A coil without iron measures the current in each pole of a breaker. We need the ring on which it is wound: 2,000 turns of 0.2 mm enamelled wire, about 1 mm thick on every face. It should give at least 0.25 V at 1600 A, 50 Hz.

The ring goes round a copper bar of 100 × 16 mm; take the bar's surface as datum. The finished coil must stay at least 2.3 mm away from the bar and reach no more than 10 mm from it. It lies on a flat steel core and may be up to 15 mm high.

It will be cast in epoxy under pressure, then live beside a warm bar. The signal must stay proportional up to fault currents of 33.5 kA. We need 6,000 a year.

Proportional at 33.5 kA means nothing magnetic, so the former is GPO-3 laminate, which also stands the heat of casting. A plain ring of one thickness can be routed from sheet, with no mould.

It follows the bar's shape at an even distance: the opening is 107 × 23 mm, the outside 117 × 33 mm. With 1 mm of wire, the coil lies between 2.5 and 9.5 mm from the bar. The inner corners have a 3.5 mm radius and the outer ones 8.5 mm, so the cutter can reach them and the turns fan out gradually. Each turn, though, bends over the four long edges of the section. Sharp edges can cut the enamel, so these are rounded to 0.5 mm, with a rounding cutter from each face.

The section is 5 × 10 mm. An average turn encloses about 6 × 11 = 66 mm², less 1 mm² for its rounded corners, and the path round the bar is 270 mm long. The coupling is 4π × 10⁻⁷ × 2,000 × 65 × 10⁻⁶ / 0.27 = 0.6 µH, which gives 0.3 V at 1600 A. The finished coil is 12 mm high.

CAD program (FreeCAD, mm):

```python
"""Sense former.

The bar is centred on x = 0 and its back face lies at y = 14; the steel core's top is at z = 0.
"""

import FreeCAD as App
import Part
from FreeCAD import Vector

BAR_W = 100
BAR_T = 16
BAR_BACK = 14
CORE_Z = -4
STACK = 8
SENSE_GAP = 2.5
SENSE_BUILD = 7
SENSE_H = 12
SENSE_T = 1
EDGE_R = 0.5
inset = SENSE_T


def rounded_block(gap):
    """Block standing gap clear of the bar all round, with its upright edges rounded."""
    corner = Vector(-BAR_W / 2 - gap, BAR_BACK - gap, CORE_Z + STACK / 2 + inset)
    block = Part.makeBox(BAR_W + 2 * gap, BAR_T + 2 * gap, SENSE_H - 2 * inset, corner)
    upright = [e for e in block.Edges if e.BoundBox.ZLength > SENSE_H / 2]
    return block.makeFillet(gap, upright)


outer = rounded_block(SENSE_GAP + SENSE_BUILD - inset)
inner = rounded_block(SENSE_GAP + inset)

ring = outer.cut(inner)

# Every turn bends over the long edges of the section; sharp, they can cut the enamel
long_edges = [e for e in ring.Edges if e.BoundBox.ZLength < SENSE_H / 2]
result = ring.makeFillet(EDGE_R, long_edges)
Part.show(result)
```
